Thin steel pallets lie in a stack with 18 mm pitch. An air cylinder pulls one of them 450 mm forward and pushes it back. To change pallets the whole stack moves up or down while the puller stays put, so the grip must let every pallet's tab pass through vertically, without moving parts.

Measured forward from a pallet's front edge:
- the tab has a neck 16 mm wide out to 14 mm, then a head 40 mm wide from 14 to 22 mm; pallets are 2 mm thick;
- from 25 mm on lies the track on which the pulled pallet slides, its top level with the pallet's underside;
- the puller is a stainless bar from 33 to 53 mm, its underside 1.5 mm above the pallet's top.

The grip is fixed under that bar. Worst force, if one pallet sticks: 90 N. The stack may stand up to 0.8 mm off in any direction. A magnet rod behind it holds the pallets back in line. Two per machine, 400 a year.

A fixed plate with a T-shaped slot does both jobs: tabs pass through it vertically, and its edges push and pull them horizontally.

The slot is the tab's shape with play: 43 × 10 mm for the head and 20 mm for the neck. That gives 1 mm before and behind, which covers the 0.8 mm misplacement and costs 2 mm of lost motion. The push ends with the tab against the slot's front edge, 1 mm short of its place, or 1.8 mm if the stack stands 0.8 mm too far back; the magnet rod must draw the pallet back over that gap before the stack moves, which is to be tried with a loaded pallet at 1.8 mm. The plate is 3 mm thick, so it reaches 1.5 mm down beside the 2 mm pallet, passes 0.5 mm above the track and stays well clear of the next pallets.

Two 8 mm deep lips behind the tab's head do the pulling. With 45 N on each, about 6.5 mm from its root, the stress is 9 MPa. The 8.5 mm wide arms beside the slot, which carry the lips, see more: 15 MPa, still little for 304. The plate is 60 × 48 mm, and its front 20 mm lies under the bar for welding.

It is laser-cut from 304, like the bar, so it welds without trouble and needs no paint that the tabs would scrape off.

The model, in FreeCAD:

```python
"""Puller jaw, in the machine's y and z: the pallet's front edge is at y = 1165 and its underside at z = 916; forward is -y, and x = 0 is the tab's middle."""

import FreeCAD as App
import Part
from FreeCAD import Vector


def pair(half, about=0):
    return (about - half, about + half)


PALLET_Z = 916
PALLET_Y = (1165, 1498)
TAB_Y, TAB_HALF, TAB_NECK, JAW_PLAY, JAW_T, JAW_HALF = (1143, 1151), 20, 8, 1, 3, 30  # as the lift moves, the pallets' T-shaped tabs pass through the puller's jaws
PULLER_Z = PALLET_Z + 0.5 + JAW_T
PULLER_Y = (1112, 1132)


def block(x, y, z):
    """A box between three pairs of coordinates."""
    return Part.makeBox(x[1] - x[0], y[1] - y[0], z[1] - z[0], Vector(x[0], y[0], z[0]))


span, end = (PULLER_Z - JAW_T, PULLER_Z), PALLET_Y[0] - 5
jaw = block(pair(JAW_HALF), (PULLER_Y[0], end), span)
jaw = jaw.makeFillet(3, [e for e in jaw.Edges if abs(e.Length - JAW_T) < 1e-6])
jaw = jaw.cut(block(pair(TAB_HALF + 1.5), (TAB_Y[0] - JAW_PLAY, TAB_Y[1] + JAW_PLAY), span))
jaw = jaw.cut(block(pair(TAB_NECK + 2), (TAB_Y[1], end), span))

result = jaw
Part.show(result)
```
